Cooling water leaves a vacuum pump through this fitting, which sits on the pump's upright outlet pipe. Distances are from the pipe's surface, measured along the fitting's axis, which stands square to the pipe.

- Pipe: 42.4 mm outside, stainless 304. It supports the fitting.
- Cooling tube: copper, 6 mm outside. It arrives from the side, at right angles to both the fitting's axis and the pipe, with its centre at 5 mm. Its end stops 4.4 mm short of the fitting's axis.
- Customer's line: a G1/8 male end, screwed in from the front and sealed on the fitting's end face.
- Tightening that line must not twist the pipe or the thin tube.
- Water: 1 L/min, up to 4 bar, below 50 °C.
- The joints to pipe and tube must stand years of warming and cooling.
- Quantity: 300 a year, one per pump.

Whoever connects the water line needs something to hold against, so I make the fitting from hexagon bar, 15 mm across flats. A second spanner then takes the torque off the pipe. Brass C360 turns easily, stands water and can be brazed to both copper and stainless.

The foot is milled to a 42.4 mm cylinder, so it sits on the pipe over its whole width and the braze has an even gap.

The G1/8 thread is 9 mm deep, in a fitting 21 mm long. Below it the bore goes on at 8.8 mm and stops 3.5 mm above the pipe. The cooling tube enters through one flat, in a 6.1 mm hole centred 5 mm up. It has 3.1 mm of seat there and ends flush with the bore.

Between the end of the thread and the top of that hole lie 4 mm, so a fully screwed-in male end does not cover the tube. Beside the thread 2.6 mm of brass remains at the flats, ample for 4 bar.

The part in OpenSCAD (millimetres):

```openscad
// Water outlet.

$fn = 96;

EDGE = 0.5;
SLIP = 0.1;
FORE_D = 42.4;
TUBE_D = 6;
OUTLET_AF = 15;
OUTLET_L = 21;
// bottom of the bore and the tube's hole, from the wall; stock for the outlet's saddle
FITTING_FLOOR = 3.5;
FITTING_SIDE = 5;
SADDLE = 2;
BSP_D = 9.73;
BSP_CORE = 8.8;
BSP_DEEP = 9;
eps = 0.01;

// Hexagon bar with corners on x, which are chamfered at its upper end.
module hexagon(af, low, high) {
    difference() {
        translate([0, 0, low])
            linear_extrude(high - low)
                circle(r = af / sqrt(3), $fn = 6);
        rotate_extrude()
            polygon([
                [af / 2 - EDGE - eps, high + eps],
                [af - EDGE, high + eps],
                [af - EDGE, high - af / 2]
            ]);
    }
}

// Blind hole along y for the tube, from the flat down to the drill's point.
module tube_hole(af) {
    d = TUBE_D + SLIP;
    translate([0, 2, FITTING_SIDE])
        rotate([-90, 0, 0])
            rotate_extrude()
                polygon([
                    [0, -0.3 * d],  // the drill's point
                    [d / 2, 0],
                    [d / 2, af / 2 - 2 + eps],
                    [0, af / 2 - 2 + eps]
                ]);
}

// G1/8 female; the coil enters through a flat.
module water_fitting(af, length, foot = 0) {
    difference() {
        hexagon(af, -foot, length);
        translate([0, 0, FITTING_FLOOR])
            cylinder(d = BSP_CORE, h = length - FITTING_FLOOR);
        translate([0, 0, length - BSP_DEEP])
            cylinder(d = BSP_D, h = BSP_DEEP + eps);
        tube_hole(af);
    }
}

difference() {
    water_fitting(OUTLET_AF, OUTLET_L, foot = SADDLE);
    // saddle on the riser
    translate([0, 0, -FORE_D / 2])
        rotate([90, 0, 90])
            cylinder(d = FORE_D, h = 2 * OUTLET_AF, center = true, $fn = 360);
}
```
